- Two doors close the lower end wall of a machine. This is the left one, seen from outside; only the right one has a lock, and it must secure both.
- Datum: the wall's middle line, its outer face and the floor.
- At the left, a fixed corner strip ends 881.9 mm from the middle. The right door begins 2 mm past the middle; its edge flange reaches 42 mm deep.
- Sill at 122 mm, rail lip at 808 mm.
- Hinge: upright rod of 7.938 mm, 868 mm left of the middle, 10 mm deep. Opening angle at least 95°, once the right door is open.
- Handle opening 24 x 112 mm, centred 50 mm left of the middle, 452 mm up.
- A magnetic strip behind the middle, 775 to 795 mm up, has its face 42 mm deep.
- Frame tubes lie 45 mm deep, below 252 mm and above 749 mm. Between them the middle is free.
- Dry factory hall; 60 a year.

This door has no lock, so it must catch behind the one that has. I give it a hook, made from its own sheet.

The door is 1.52 mm DC01, laser-cut, folded on four sides and powder coated. At 60 a year, bending needs no dedicated tool. The face is 876 x 681 mm and weighs about 8 kg with its flanges.

The flange beside the handle is 42 mm deep and shuts against the magnetic strip. Over 60 mm at mid-height it runs on to 45 mm and turns 16 mm outward. This hook reaches 12 mm behind the right door's flange with 3 mm of play: enough to shut freely, too little to get a hand in. At that height there is no frame tube for it to strike.

The other flanges are 20 mm deep and take the rod. The hinge corner, rounded to 2.3 mm by its bend, sweeps 13.2 mm round the rod; the corner strip is 13.9 mm away.

CAD program (CadQuery, mm):

```python
"""Plain end door.

The origin is the middle of its outer face: 440 mm left of the wall's middle line and 464.5 mm above the floor.
Seen from outside, x points right, y up and z out of the wall.
"""

import cadquery as cq

T16 = 1.52
SETBACK = 45  # from the skin to the frame
DOOR_T, DOOR_R, DOOR_DEPTH, DOOR_GAP, PIVOT = T16, 0.8, 20, 4, 10
LOWER_DOOR = (124, 805)
ROD_D = 7.938
MAGNET_T = 3
GRILLE_Z = 452
HANDLE_CUT = (24, 112)
HANDLE_INSET = 48
DOOR_HOOK = (16, 60)

width = 880

t, w, h = DOOR_T, (width - DOOR_GAP) / 2, (LOWER_DOOR[1] - LOWER_DOOR[0]) / 2
left, right = DOOR_DEPTH, SETBACK - MAGNET_T
handle_x = w - HANDLE_INSET
handle_drop = GRILLE_Z - sum(LOWER_DOOR) / 2


def channel(plane, half, low, high, length):
    """A sheet folded down on two sides, to the depths low and high, and centred on the plane."""
    return (
        cq.Workplane(plane)
        .polyline([
            (half, -high), (half, 0), (-half, 0), (-half, -low),
            (-half + t, -low), (-half + t, -t), (half - t, -t), (half - t, -high),
        ])
        .close()
        .extrude(length / 2, both=True)
    )


# The flange beside the handle is deeper, and shuts against the magnet strip.
sides = (
    channel("XZ", w, left, right, 2 * h - 4 * t - 1)
    .edges("|Y").edges(">>Z[-2]").fillet(DOOR_R)
    .edges("|Y").edges(">Z").fillet(DOOR_R + t)
)
ends = (
    channel("YZ", h, DOOR_DEPTH, DOOR_DEPTH, 2 * w - 4 * t - 1)
    .edges("|X").edges(">>Z[-2]").fillet(DOOR_R)
    .edges("|X").edges(">Z").fillet(DOOR_R + t)
)

hook = (
    cq.Workplane("XZ")
    .polyline([
        (w + DOOR_HOOK[0], -SETBACK), (w, -SETBACK), (w, -DOOR_DEPTH),
        (w - t, -DOOR_DEPTH), (w - t, -SETBACK - t), (w + DOOR_HOOK[0], -SETBACK - t),
    ])
    .close()
    .extrude(DOOR_HOOK[1] / 2, both=True)
    .edges(cq.selectors.NearestToPointSelector((w, 0, -SETBACK))).fillet(DOOR_R)
    .edges(cq.selectors.NearestToPointSelector((w - t, 0, -SETBACK - t))).fillet(DOOR_R + t)
)

handle = cq.Workplane("XY").center(handle_x, handle_drop).rect(*HANDLE_CUT).extrude(-t)

# for the pivot rod
rod = cq.Workplane("XZ").center(-(w - PIVOT), -PIVOT).circle(ROD_D / 2).extrude(h, both=True)

result = sides.union(ends).union(hook).cut(handle).cut(rod)
```
